This bearing guides the rod of an air cylinder and keeps it from turning by more than 1 degree. The rod is 15.94 mm across with two flats 13.94 mm apart, and slides at up to 500 mm/s, greased once for life. The bearing sits in a collar with a 24 mm bore, 7.2 mm deep from its rear face to a shoulder in front. Two keyways, 3 mm wide and 27 mm over both, run along that bore. The piston strikes the collar's rear face, and mustn't touch the bearing. Loads are 56 N sideways and 0.44 N m about the axis. The returning rod drags the bearing rearward, away from the shoulder. To change seals, a hook passed through from the rear must catch on its front face and draw bearing and collar out together. The rod seal, in front of the bearing, leaves only 0.3 mm free there. 10,000 are needed a year.

A hole with flats and keys on the outside would be slow to cut, but a powder press forms both in one stroke, and the volume pays for the tool. Sintered bronze also holds oil, which suits a bearing greased once.

The hole is 16 mm across and 14 mm over the flats. That leaves 0.03 mm a side, and over half a flat's width, 3.86 mm, the rod can roll 0.45 degrees. Sideways, 56 N on one flat is about 1 MPa. The outside is sized to 24.04 mm, ±0.02, because only the press fit keeps the bush from following the rod. The keys, 2.9 mm wide, carry the torque. At 7 mm long, it ends 0.2 mm under the collar's face. A groove across the front, 4 mm wide and 1 mm deep, leaves a notch on each side of the hole for the hook. Its flanks slope by 10 degrees so that the punch comes free.

The model, in FreeCAD:

```python
"""Guide bush. Its front face is z = 0, and its rear is toward -z."""

import math

import FreeCAD as App
import Part
from FreeCAD import Vector

EDGE = 0.3  # lead-in, on the outside and in the hole
ROD_D = 16
ROD_FLATS = 14
BUSH_D = 24
BUSH_L = 7
BUSH_TIGHT = 0.04  # it goes in on a mandrel that keeps the hole's size
BUSH_LAND = 0.2  # flat at the foot of each pressed chamfer
HOOK_W = 4  # notches in its front face, for the hook that draws the collar out
HOOK_DEPTH = 1
HOOK_DRAFT = 10
KEY_W = 3
KEY_SPAN = BUSH_D + KEY_W
KEY_PLAY = 0.1


def half_section(*points):
    """A face to revolve about z, through (radius, z) points."""
    corners = [Vector(x, 0, z) for x, z in points]
    return Part.Face(Part.makePolygon(corners + corners[:1]))


def rod_section(grown=0.0, z=0.0):
    """The rod's round with its two flats, grown all round."""
    radius = ROD_D / 2 + grown
    x = ROD_FLATS / 2 + grown
    y = math.sqrt(radius**2 - x**2)
    a, b, c, d = Vector(x, -y, z), Vector(x, y, z), Vector(-x, y, z), Vector(-x, -y, z)
    return Part.Wire([
        Part.LineSegment(a, b).toShape(),
        Part.Arc(b, Vector(0, radius, z), c).toShape(),
        Part.LineSegment(c, d).toShape(),
        Part.Arc(d, Vector(0, -radius, z), a).toShape(),
    ])


r = (BUSH_D + BUSH_TIGHT) / 2
land, face = r - BUSH_LAND, r - BUSH_LAND - EDGE
bush = half_section(
    (0, 0), (face, 0), (land, -EDGE), (r, -EDGE),
    (r, EDGE - BUSH_L), (land, EDGE - BUSH_L), (face, -BUSH_L), (0, -BUSH_L),
).revolve(Vector(0, 0, 0), Vector(0, 0, 1), 360)

# Keys
end = (KEY_SPAN - KEY_PLAY) / 2
w = (KEY_W - KEY_PLAY) / 2
x = end - w
a, b, c, d = Vector(x, -w, -EDGE), Vector(x, w, -EDGE), Vector(-x, w, -EDGE), Vector(-x, -w, -EDGE)
slot = Part.Wire([
    Part.Arc(a, Vector(end, 0, -EDGE), b).toShape(),
    Part.LineSegment(b, c).toShape(),
    Part.Arc(c, Vector(-end, 0, -EDGE), d).toShape(),
    Part.LineSegment(d, a).toShape(),
])
keys = Part.Face(slot).extrude(Vector(0, 0, 2 * EDGE - BUSH_L))
bush = bush.fuse(keys).removeSplitter()

# Hole, with a lead-in at each end
bush = bush.cut(Part.Face(rod_section()).extrude(Vector(0, 0, -BUSH_L)))
for mouth, foot in ((0, -EDGE), (-BUSH_L, EDGE - BUSH_L)):
    lead_in = Part.makeLoft([rod_section(BUSH_LAND + EDGE, mouth), rod_section(BUSH_LAND, foot)], True, True)
    bush = bush.cut(lead_in)

# Notches for the hook
top = HOOK_W / 2
floor = top - HOOK_DEPTH * math.tan(math.radians(HOOK_DRAFT))
notch = Part.Face(Part.makePolygon([
    Vector(-top, -BUSH_D, 0),
    Vector(-floor, -BUSH_D, -HOOK_DEPTH),
    Vector(floor, -BUSH_D, -HOOK_DEPTH),
    Vector(top, -BUSH_D, 0),
    Vector(-top, -BUSH_D, 0),
]))
bush = bush.cut(notch.extrude(Vector(0, 2 * BUSH_D, 0)))

result = bush
Part.show(result)
```
